- Joins a laser welding head to the adapter on a robot's tool face, and carries a 0.5 kg sensor.
- Datum: the tool face, y = 0, and the robot's last axis, x = 0; x runs along the beam. Adapter and head end in one common plane, 30 mm from that axis. The robot's flange, Ø63 with its face at y = 0, reaches 1.5 mm past this plane.
- Adapter: edge from y = 0 to 12. M5 at x = 0, 32 and 58, dowels Ø4 at x = −9 and 47, all at y = 6.
- Head: reaches from y = 50 to 110; its side face is flat from y = 60 to 106 at x = 15 to 73. M5 at x = 28 and 54, y = 68 and 92; dowels at (21, 80) and (59, 80).
- A water fitting's seat, Ø16, is at (5, 58.5). A wire holder begins at x = 69.
- Sensor: flat on the outer side from y = −3.5 to 37.5 and x = −35 to 79, M4 threads at (−5, 24) and (45, 24).
- 50 N at y = 80, any direction. Aim must survive removal.
- 1,000 a year.

Both neighbours end in one plane, so a flat plate joins them without a bend. I cut it by laser from 10 mm 6061 and mill the holes.

The outline is an L. The low bar, 35.5 mm high, runs back to x = −30 behind the sensor. The upright starts at x = 14, 1 mm past the water fitting's seat, and stops at 66, short of the wire holder. A window of 32 × 26 saves weight. Just above the low bar 20 mm of width is left beside it, and 50 N at 44 mm, square to the plate, gives 2,200 / 333 = 7 MPa.

The lower edge lies at y = 0.5, because the robot's flange reaches 1.5 mm under the plate. A laser edge can stray by 0.2 mm and the pins have 0.02 mm of play, so from y = 0 the plate could land on the flange before they enter. At 0.5 about 0.3 mm stays free at worst, and 1 mm of wall is left under the foot screws' heads.

The sensor covers the foot screws, so all M5 heads are sunk 5.5 mm. The sensor's own screws go in from behind through 4.5 mm holes, in the free space between adapter and head.

Four dowel holes of 3.98 hold pressed pins, two for each neighbour. The screws only clamp, and the head goes back to the same aim.

The part in CadQuery (millimetres):

```python
"""Head bracket."""

import cadquery as cq

CLEAR = {2: 2.4, 3: 3.4, 4: 4.5, 5: 5.5, 6: 6.6, 8: 9}
PRESS = 0.02
BEAM_HEIGHT = 80
HEAD_DOWEL = dict(d=4, length=16, proud=6, play=0.02, reamed=7, drilled=8)  # pressed in the bracket
ADAPTER = dict(t=12, spigot=4, sunk=4, rear=-34, front=66, left=34)
BRACKET = dict(t=10, sunk=5.5, gap=0.5, rear=-30, step=14, front=66, low=36, high=100, window=(32, 26), window_at=46,
               foot_screws=(0, 32, 58), foot_dowels=(-9, 47), head_screws=[(68, 28), (68, 54), (92, 28), (92, 54)], head_dowels=(21, 59))  # the gap keeps the laser-cut edge off the robot's flange
SENSOR = dict(long=114, wide=66, high=41, x=17, z=22, gland=12, cover=18, lid_screws=(-48, 0, 48), screws=[(24, -5), (24, 45)])
BRACKET_DOWELS = [(x, ADAPTER["t"] / 2) for x in BRACKET["foot_dowels"]] + [(x, BEAM_HEIGHT) for x in BRACKET["head_dowels"]]


def bracket_holes():
    """Along the beam and above the tool face: the M5 holes, and the sensor's M4 holes."""
    return [(x, ADAPTER["t"] / 2) for x in BRACKET["foot_screws"]] + [(x, y) for y, x in BRACKET["head_screws"]], [(x, y) for y, x in SENSOR["screws"]]


def bracket_plate():
    b = BRACKET
    return (
        cq.Workplane("XY")
        .polyline([(b["rear"], b["gap"]), (b["front"], b["gap"]), (b["front"], b["high"]),
                   (b["step"], b["high"]), (b["step"], b["low"]), (b["rear"], b["low"])])
        .close()
        .moveTo((b["step"] + b["front"]) / 2, b["window_at"])
        .rect(*b["window"])
        .extrude(b["t"])
        .edges("|Z")
        .fillet(5)
    )


sunk, plain = bracket_holes()
bracket = (
    bracket_plate()
    .faces(">Z")
    .workplane(origin=(0, 0, 0))
    .pushPoints(sunk)
    .cboreHole(CLEAR[5], 9, BRACKET["sunk"])
    .faces(">Z")
    .workplane(origin=(0, 0, 0))
    .pushPoints(plain)
    .hole(CLEAR[4])
    .faces(">Z")
    .workplane(origin=(0, 0, 0))
    .pushPoints(BRACKET_DOWELS)
    .hole(HEAD_DOWEL["d"] - PRESS)
)

result = bracket
```
